All three axes of our camera gimbal turn on the same shaft. Camera leads, or a slip ring 6.5 mm across, must go through its middle. 3,000 a year.

Positions along the axis, from the motor's mounting face:

- -2 to 0: encoder magnet, bore 8.85 mm, bonded on
- 1 to 4: nut, M10 x 0.75, which sets the bearing preload
- 4 to 9 and 17 to 22: bearings 10 x 19 x 5 mm, slid on with retaining compound
- 9 to 17: shoulder of the motor's base, 17 mm bore, which keeps the bearings' outer rings apart
- 22 to 24: loose spacer
- 24 to 28: rotating housing, 10 mm bore, pressed on and pulled against the spacer
- 28 to 30: free depth in the driven part, whose centring hole is 14 to 14.2 mm

The worst axis carries 1.1 kg, centred 76 mm beyond the middle of the upper bearing, at 2 g.

A 6.5 mm slip ring inside a 10 mm bearing leaves little wall, and a gimbal must be light, so strength for weight decides: 7075, turned.

The bore is 6.6 mm. At the bearings the shaft is 9.98 mm, which leaves a 1.7 mm wall and lets the rings slide on. The overhung camera gives 21.6 N x 76 mm = 1.6 N m, or about 21 MPa.

Under the housing the diameter grows to 10.03 mm for the press fit. A head, 13.95 mm across and 2 mm high, stops the housing from pulling off. It also centres the driven part, so no separate pilot is needed.

At the other end the M10 x 0.75 thread runs from 0 to 4.5 mm. The nut draws bearings, spacer and housing together against the head. Beyond the thread the shaft drops to 8.8 mm for the encoder magnet.

The camera leads bend and twist over both mouths of the bore and would chafe on sharp edges, so each mouth has a 0.5 mm radius. At the encoder's end, where the face is only 0.8 mm wide, that leaves 0.3 mm flat.

CAD program (CadQuery, mm):

```python
"""Axis shaft."""

import cadquery as cq

SLIP = 0.02  # journals slide into their bearings and sit in retaining compound, so that no press force passes the balls
AXIS_L = 28
AXIS_HEAD = 14
BELL_FLOOR = 24
HOLLOW = 6.6
MOUTH_R = 0.5  # the camera leads bend and twist over both mouths of the bore
AXIS_SHAFT_OUTSIDE = [(8.2, -2.5), (8.8, -2.2), (8.8, 0), (10 - SLIP, 0.6), (10 - SLIP, BELL_FLOOR), (10.03, BELL_FLOOR + 0.3), (10.03, AXIS_L), (AXIS_HEAD - 0.05, AXIS_L), (AXIS_HEAD - 0.05, AXIS_L + 1.5), (AXIS_HEAD - 1, AXIS_L + 2)]
AXIS_SHAFT_INSIDE = [(HOLLOW, -2.5), (HOLLOW, AXIS_L + 2)]


def half_section(outside, inside):
    """Half the section of a turned piece with a through bore, from diameters and heights."""
    return cq.Workplane("XZ").polyline([(d / 2, z) for d, z in [*outside, *inside[::-1]]]).close()


shaft = (
    half_section(AXIS_SHAFT_OUTSIDE, AXIS_SHAFT_INSIDE)
    .revolve(360, (0, 0, 0), (0, 1, 0))
    .edges("%CIRCLE")
    .edges(cq.selectors.RadiusNthSelector(0))
    .fillet(MOUTH_R)
)

result = shaft
```
